- Links a guide block, a lead screw's nut and the carriage top inside a slotted body.
- Datum: middle of the block's top face; x along the travel.
- Block: 17 mm wide, bearing surface x = ±6.75, M2 threads 2.5 deep at x = ±4, y = ±6. Its +y side is the reference.
- Lead screw: 6.35 mm, axis z = 3.5. Nut flange at x = 12.75, with a 9 × 1.2 pilot and M2 screws at y = ±8.1 reaching 3.5 mm in. The nut is 12 mm across and ends at x = 24.25.
- Carriage base: 17 mm long, centred at x = 4.25, underside z = 15.4, groove 7.84 × 0.3, two M2 screws 6.5 mm apart.
- End stops must act beyond x = -11.25 and 24.25, clear of the nut. They are rubber bumpers 1 mm thick, glued to the part's two ends.
- Body: 21.4 mm wide inside, ceiling z = 11.6, slot 9.4. At the rear stop, switch screws reach y = ±6.7 at x = -8.9, z = 5.
- Load: 80 N at z = 21.2.
- 500 a year.

The push and the nut's pull are 17.7 mm apart and tip the part with 80 × 17.7 = 1,416 N mm. Tilting about the edge of the block's bearing surface, the harder-loaded block screws take about 62 N each, which M2 screws carry easily.

It is milled from 6061-T6 square bar. The foot is 20 mm wide and 8 mm high, so M2 × 10 screws enter the block by 2 mm. It starts at x = -6.75, clear of the switch screws. A 1.5 mm ledge lies against the block's reference side and squares the part to the travel. The nut's seat is cut from these same faces.

A 7 mm tunnel clears the lead screw. The neck is 7.8 mm wide and leaves 0.8 mm each side in the slot. The spine runs from x = -11.25 to 24.25, and the bumpers on its ends stand 1 mm beyond; its 2.6 mm high tip passes 0.3 mm above the nut, so the stop's force goes into the carrier and not the nut.

CAD program (CadQuery, mm):

```python
"""Carrier. The origin is the middle of the block's top face."""

import math
import cadquery as cq

PITCH = {1.6: 0.35, 2: 0.4, 2.5: 0.45, 3: 0.5}
CLEARANCE = {1.6: 1.8, 2: 2.2, 2.5: 2.7, 3: 3.4}
DRILL_POINT = 140
DRILL_PAST = 3  # pitches that a blind hole is drilled past its thread
LEAD_IN = 0.3
SEAT_HEIGHT = 2.8  # milled rail seat
AXIS_HEIGHT = 14.3
BLOCK_WIDTH = 17
BLOCK_LENGTH = 22.5
GUIDE_HEIGHT = 8
BLOCK_PATTERN = (8, 12)
NUT_LENGTH = 11.5
NUT_PILOT_D, NUT_PILOT = 9, 1.2
NUT_SCREW_SPAN = 16.2
CARRIAGE_LENGTH = 17
CARRIER_LENGTH, CARRIER_WIDTH, CARRIER_FOOT = 24, 20, 8
SWITCH_ROOM = 4.5  # the foot stops short of screws in the switch holes
NECK_WIDTH, SPINE_HEIGHT, TUNNEL = 7.8, 12.4, 7
LEDGE = 1.5  # lies against the block's datum side
HORN_HEIGHT = 2.6  # the spine reaches over the nut and takes the stop
NECK_SCREW_SPAN, NECK_THREAD_DEPTH = 6.5, 4
NUT_THREAD_DEPTH = 4.2
BASE_BOTTOM = 26.2
NECK_GROOVE, NECK_CHAMFER = 0.3, 0.1
BLOCK_TOP = SEAT_HEIGHT + GUIDE_HEIGHT
CARRIER_AXIS = AXIS_HEIGHT - BLOCK_TOP
CARRIER_HEIGHT = BASE_BOTTOM + NECK_GROOVE - BLOCK_TOP
CARRIER_REAR = -BLOCK_LENGTH / 2
FOOT_START, NUT_FACE = CARRIER_REAR + SWITCH_ROOM, CARRIER_REAR + CARRIER_LENGTH
HORN_TIP = NUT_FACE + NUT_LENGTH
NECK_X = NUT_FACE - CARRIAGE_LENGTH / 2
HORN_BOTTOM = SPINE_HEIGHT - HORN_HEIGHT
ON_FLOOR = (True, True, False)
FROM_END = (False, True, False)


def point_height(d):
    return d / 2 / math.tan(math.radians(DRILL_POINT / 2))


def turned(*profile):
    """A round cutter from (radius, z) points; its z axis points out of the face."""
    return cq.Workplane("XZ").polyline(profile).close().revolve(360, (0, 0), (0, 1)).val()


def seat(d, depth):
    """A bore with a lead-in."""
    r = d / 2
    return turned((0, 0), (r + LEAD_IN, 0), (r, -LEAD_IN), (r, -depth), (0, -depth))


def tapped(d, depth, past=DRILL_PAST):
    """A blind thread, plain at its major diameter, over its tap drill."""
    drill = d - PITCH[d]
    bottom = depth + past * PITCH[d]
    return turned(
        (0, 0),
        (d / 2, 0),
        (d / 2, -depth),
        (drill / 2, -depth),
        (drill / 2, -bottom),
        (0, -bottom - point_height(drill)),
    )


foot = cq.Workplane(origin=(FOOT_START, 0, 0)).box(
    NUT_FACE - FOOT_START, CARRIER_WIDTH, CARRIER_FOOT, centered=FROM_END
)
spine = cq.Workplane(origin=(FOOT_START, 0, 0)).box(
    NUT_FACE - FOOT_START, NECK_WIDTH, SPINE_HEIGHT, centered=FROM_END
)
neck = cq.Workplane(origin=(NECK_X, 0, 0)).box(
    CARRIAGE_LENGTH, NECK_WIDTH, CARRIER_HEIGHT, centered=ON_FLOOR
)
horn = cq.Workplane(origin=(CARRIER_REAR, 0, HORN_BOTTOM)).box(
    HORN_TIP - CARRIER_REAR, NECK_WIDTH, HORN_HEIGHT, centered=FROM_END
)
ledge = cq.Workplane(origin=(FOOT_START, BLOCK_WIDTH / 2, -LEDGE)).box(
    NUT_FACE - FOOT_START, (CARRIER_WIDTH - BLOCK_WIDTH) / 2, LEDGE, centered=False
)
carrier = foot.union(spine).union(neck).union(horn).union(ledge)
carrier = carrier.faces(">Z").edges("|X").chamfer(NECK_CHAMFER)

tunnel = (
    cq.Workplane("YZ")
    .slot2D(2 * CARRIER_AXIS + TUNNEL, TUNNEL, 90)
    .extrude(CARRIER_LENGTH, both=True)
)
block_holes = (
    cq.Workplane("XY")
    .rarray(*BLOCK_PATTERN, 2, 2)
    .circle(CLEARANCE[2] / 2)
    .extrude(CARRIER_FOOT)
)
neck_threads = (
    cq.Workplane("XY", origin=(NECK_X, 0, CARRIER_HEIGHT))
    .rarray(NECK_SCREW_SPAN, 1, 2, 1)
    .eachpoint(tapped(2, NECK_THREAD_DEPTH), useLocalCoordinates=True)
)
nut_face = cq.Workplane("YZ", origin=(NUT_FACE, 0, CARRIER_AXIS))
nut_seat = nut_face.pushPoints([(0, 0)]).eachpoint(
    seat(NUT_PILOT_D, NUT_PILOT + LEAD_IN), useLocalCoordinates=True
)
nut_threads = nut_face.rarray(NUT_SCREW_SPAN, 1, 2, 1).eachpoint(
    tapped(2, NUT_THREAD_DEPTH), useLocalCoordinates=True
)

result = (
    carrier.cut(tunnel)
    .cut(block_holes)
    .cut(neck_threads)
    .cut(nut_seat)
    .cut(nut_threads)
)
```
